Behind a chilled box, this part encloses a finned heat sink and carries the fan that cools it, a circuit board and two sockets. Take positions from the box's middle, its underside and the bulkhead's rear face. The heat sink is 160 wide and stands from 82.5 to 222.5 up. Four M4 posts at ±70, 94 and 203 up, end 65 back. The fan is 120 square with screws 105 apart, centred 152.5 up, and blows forward into upright fins that lie 12 to 39 back; the warmed air must leave above and below them. The board's four M3 screws stand 84 x 52 apart, centred 57 up. The sockets are 16 across, at ±62 and 68 up. A gas fitting 13.8 across comes out at 57 right as seen from the box's front, 34 up, and a 14.3 drain tube leaves low in the middle, sloping down. The box's skin overhangs by 13.5 at top and sides, and is 225.5 up and 191 wide inside. Room air, ethanol wipes; 300 a year.

A five-sided box folded from one 1.5 mm sheet of 5052 aluminium does the whole job without a weld. It is 166 mm wide, 205 high and 66 deep, and stops 0.5 mm short of the bulkhead. The flanges run on into the corners, which leaves slits of only about 0.7 mm.

The fan draws through slots 5 mm wide at a pitch of 7.5 mm, about 6,200 mm² in all. Air leaves by a 120 x 28 mm slot above the fins, of which the box's skin covers 6 mm, and a 120 x 35 mm one below. Past the drain tube about 6,600 mm² stays free, so the outlets are no narrower than the inlet. The lower slot is open at the front edge, so the cover slides on and off over the drain tube.

The board's holes are 4.2 mm, for clinched standoffs that leave no screw heads outside. The gas fitting gets a 15.5 mm hole and the sockets 16.2 mm.

The part in CadQuery (millimetres):

```python
"""Cover. Its origin lies on the outside of its back, 66.5 behind the bulkhead's rear face and level with the box's underside.

The constants in Y count from the front edge of the box's skin; REAR_Y is the bulkhead's rear face.
"""

import math
import cadquery as cq

SIDES = (-1, 1)
T = 1.52  # all aluminium sheet, and its inside bend radius
BEND = 2 * T
RELIEF = 1  # corner cut-outs reach this far past the bends
CLEAR = {2.5: 2.9, 3: 3.4, 4: 4.5}
CLINCH = {3: (4.2, 6.3, 1.5), 4: (5.4, 7.9, 2)}  # hole, body diameter, body height
HEIGHT = 227
INSIDE_Z = HEIGHT - T
BULKHEAD_Y = 315
REAR_Y = BULKHEAD_Y + T
PORTS = [(0, 18, 7), (57, 34, 0)]  # drain and purge: x, z at the wall, degrees of fall
PORT_HOLE = 15.5
PELTIER_T = 4
HOT_Y = REAR_Y + PELTIER_T
HOT_Z = 152.5
EAR_T = 6
POST_X = 70
POST_Z = (94, 203)
POST_L = 55
OUTER_FAN = (120, 105, 42)
GRILLE_SLOT, GRILLE_PITCH = 5, 7.5
COVER_W, COVER_Z, COVER_Y = 166, (20, INSIDE_Z - 0.5), HOT_Y + EAR_T + POST_L  # y: inside of its back
SLOT_W, SLOT_Y = 120, (324, 352)
SOCKET_X = 62
SOCKET_Z = 68
SOCKET_D = 16
BOARD_W = 92
BOARD_H = 60
BOARD_Z = 57
BOARD_HOLES = [(x * (BOARD_W / 2 - 4), y * (BOARD_H / 2 - 4)) for x in SIDES for y in SIDES]
POSTS = [(s * POST_X, z) for s in SIDES for z in POST_Z]


def square(pitch):
    return [(s * pitch / 2, k * pitch / 2) for s in SIDES for k in SIDES]


def pan(width, length, high, lap):
    """A sheet on z = 0 with four flanges of this height folded up; lap lengthens the end and side flanges toward the corners."""
    corner = BEND + RELIEF
    notches = (
        cq.Workplane("XY")
        .pushPoints([(x * width / 2, y * length / 2) for x in SIDES for y in SIDES])
        .rect(2 * corner, 2 * corner)
        .extrude(T)
    )
    sheet = cq.Workplane("XY").rect(width - 2 * BEND, length - 2 * BEND).extrude(T).cut(notches)
    c = math.sqrt(0.5)
    for k in range(4):
        span, reach = (length, width) if k % 2 else (width, length)
        run = span - 2 * corner
        bend = (
            cq.Workplane("YZ", origin=(0, BEND - reach / 2, BEND))
            .moveTo(0, -BEND)
            .threePointArc((-BEND * c, -BEND * c), (-BEND, 0))
            .lineTo(-T, 0)
            .threePointArc((-T * c, -T * c), (0, -T))
            .close()
            .extrude(run / 2, both=True)
        )
        flange = (
            cq.Workplane("XY")
            .box(run + 2 * lap[k % 2], T, high - BEND, centered=(True, False, False))
            .edges("|Y")
            .fillet(0.75 * lap[k % 2])
            .translate((0, -reach / 2, BEND))
        )
        sheet = sheet.union(bend.union(flange).rotate((0, 0, 0), (0, 0, 1), 90 * k))
    return sheet


def grille(fan, z):
    """A fan's air slots and screw holes, as a cutter for the back."""
    side, pitch, _ = fan
    radius, count = side / 2 - 3, int((side - 10) / GRILLE_PITCH)
    holes = cq.Workplane("XZ", origin=(0, 0, z))
    for k in range(count):
        x = (k - (count - 1) / 2) * GRILLE_PITCH
        long = round(math.sqrt(radius**2 - x**2)) - 2
        holes = holes.pushPoints([(x, s * (long / 2 + 2)) for s in SIDES]).slot2D(long, GRILLE_SLOT, 90)
    return holes.pushPoints(square(pitch)).circle(CLEAR[4] / 2).extrude(T)


low, high = COVER_Z
deep = COVER_Y + T - REAR_Y - 0.5
cover = (
    pan(COVER_W, high - low, deep, lap=(1.8, 3.3))
    .rotate((0, 0, 0), (1, 0, 0), 90)
    .translate((0, 0, (low + high) / 2))
)

for start, z in ((SLOT_Y[0], high), (BULKHEAD_Y, low + T)):  # the lower slot is open for the drain
    slot = (
        cq.Workplane("XY")
        .box(SLOT_W, SLOT_Y[1] - start, T, centered=(True, False, False))
        .edges("|Z")
        .fillet(0.5)
        .translate((0, start - COVER_Y - T, z - T))
    )
    cover = cover.cut(slot)

cover = cover.cut(grille(OUTER_FAN, HOT_Z))
for places, d in (
    (POSTS, CLEAR[4]),
    ([PORTS[1][:2]], PORT_HOLE),
    ([(s * SOCKET_X, SOCKET_Z) for s in SIDES], SOCKET_D + 0.2),
    ([(x, BOARD_Z + y) for x, y in BOARD_HOLES], CLINCH[3][0]),
):
    cover = cover.cut(cq.Workplane("XZ").pushPoints(places).circle(d / 2).extrude(T))

result = cover
```
